The single driven wheel of a table-top camera dolly needs a tyre that grips polished tables without marking them and rolls without a ripple that the camera would see. The wheel has a groove 5.5 mm wide with a floor of 64.6 mm diameter, between shoulders of 67 mm, and the fitted tyre should run at a radius of 36 to 37 mm. It carries up to 5 N, follows arcs as tight as 156 mm, and must not creep round its rim. It should be replaceable by hand; 10,000 dollies are built a year.

Silicone grips smooth surfaces at low load and doesn't mark them. The tyre is pressed in a simple mould as a plain ring, with no glue, so a user can change it.

It is 5.5 mm wide, to fill the groove, and its tread is a full half circle of 2.75 mm radius. The contact stays narrow, so the tyre scrubs little in a tight arc.

The bore is moulded at 63.2 mm and stretched 2.2% onto the 64.6 mm floor. With a section of 21 mm² and a stiffness near 2 MPa this gives 0.9 N of tension, or 5.8 N of total pressure on the rim. At a friction of 0.6 that holds 5.8 × 0.6 × 32 = 0.11 N m, about the most that 5 N can pass to the table at the same friction.

It is moulded 72 mm across. Stretching adds about 0.6 mm to the radius, so travel should be calibrated on a fitted wheel.

CAD program (CadQuery, mm):

```python
"""Large tyre."""

import cadquery as cq

DRIVE_R = 36
RIM_R = 33.5
TYRE_W, GROOVE_DEPTH = 5.5, 1.2
TYRE_STRETCH = (0.7, 0.4)  # on the radius of the large and the small tyre
outside = DRIVE_R
inside = RIM_R - GROOVE_DEPTH - TYRE_STRETCH[0]

r = TYRE_W / 2
result = (
    cq.Workplane("XZ")
    .moveTo(outside - r, r)
    .lineTo(inside, r)
    .lineTo(inside, -r)
    .lineTo(outside - r, -r)
    .threePointArc((outside, 0), (outside - r, r))
    .close()
    .revolve(360, (0, 0, 0), (0, 1, 0))
)
```
